Two shielded cables leave one connector hood side by side, and this clamp must hold each against a 50 N pull while pressing its braid onto the metal hood. With the hood's parting plane and the line through two M2.5 tapped bosses, 28 mm apart, as datum, the cables cross at ±4.05 mm from the centre, are 9.1 mm thick over the copper tape they share, and must be flattened to 3.65 mm above the plane, where each pushes back with about 110 N. The tape runs from 4 mm behind the line to 6 mm ahead of it, the cover leaves 6.3 mm above the plane and, beside the feet, 40 mm across on the line but only 33.5 mm at 4 mm behind it, where its rounded shoulders come in, and 2,000 a year are needed for a dry bay.

The clamp is a bridge that must stay stiff in little height. Each cable's 110 N acts about 10 mm from a screw, a moment of 1.1 N m. On a section 8 mm wide and 1.5 mm thick that is 365 MPa if the feet could tip freely. Screwed down flat, the feet share the moment and the stress falls, but a soft drawing steel could still take a set, so the clamp is S355.

One crown spans both cables, its inside 3.65 mm above the feet. The feet reach the bosses before the cables are crushed further, so the squeeze does not depend on the fitter. The sides slope at 60 degrees, and the bends have an inside radius of one thickness. With a width of 8 mm, the whole clamp bears on tape.

The 2.9 mm holes lie in the flat feet, clear of the bends. The clamp is 34.4 mm long, so square corners would strike the cover's shoulders; rounded to 2 mm, they clear them by 0.5 mm. At 2,000 a year a progressive die would not pay, so a simple blanking tool and a bending tool make the piece, and nickel plating keeps it from rusting against the copper.

The part in CadQuery (millimetres):

```python
"""Branch clamp."""

from math import radians, tan
import cadquery as cq

CABLE_D = 8.1
TAPE_T = 0.5  # braid folded back and wrapped in copper tape
SQUEEZE, BITE = 0.7, 0.2  # a side: a clamp flattens the taped leg and bites into it, by 20% in all
GRIP_R = CABLE_D / 2 + TAPE_T - SQUEEZE - BITE
CLAMP_PITCH = 28
CLAMP_W = 8
CLAMP_T = 1.5
CLAMP_ANGLE = 60


def saddle_line(span, t, toe):
    """Corners of a clamp's middle line, from its crown to the end of a foot."""
    r, lean = GRIP_R + t / 2, radians(CLAMP_ANGLE)
    crown = span / 2 + SQUEEZE + r * tan(lean / 2)
    return [(crown, r), (crown + GRIP_R / tan(lean), t / 2), (toe, t / 2)]


BRANCH_SADDLE = saddle_line(CABLE_D, CLAMP_T, CLAMP_PITCH / 2 + 3.2), CLAMP_T, CLAMP_T, CLAMP_W, CLAMP_PITCH, 2.9


def saddle(line, t, radius, width, pitch, hole):
    """A clamp; its screws draw its feet down solid."""
    (crown, r), (foot, low), (toe, _) = line
    miter = t / 2 * tan(radians(CLAMP_ANGLE) / 2)
    half = [
        (crown + miter, r + t / 2),
        (foot + miter, t),
        (toe, t),
        (toe, 0),
        (foot - miter, 0),
        (crown - miter, r - t / 2),
    ]
    clamp = (
        cq.Workplane("YZ")
        .polyline(half + [(-y, z) for y, z in half[::-1]])
        .close()
        .extrude(width / 2, both=True)
    )
    # insides of the bends, then their outsides
    clamp = (
        clamp.edges("|X")
        .filter(lambda e: abs(e.Center().y) < toe - 0.1 and low < e.Center().z < r)
        .fillet(radius)
    )
    clamp = (
        clamp.edges("|X")
        .filter(lambda e: abs(e.Center().y) < toe - 0.1 and not low < e.Center().z < r)
        .fillet(radius + t)
    )
    clamp = clamp.edges("|Z").fillet(2)
    holes = (
        cq.Workplane("XY")
        .pushPoints([(0, -pitch / 2), (0, pitch / 2)])
        .circle(hole / 2)
        .extrude(t)
    )
    return clamp.cut(holes)


result = saddle(*BRANCH_SADDLE)
```
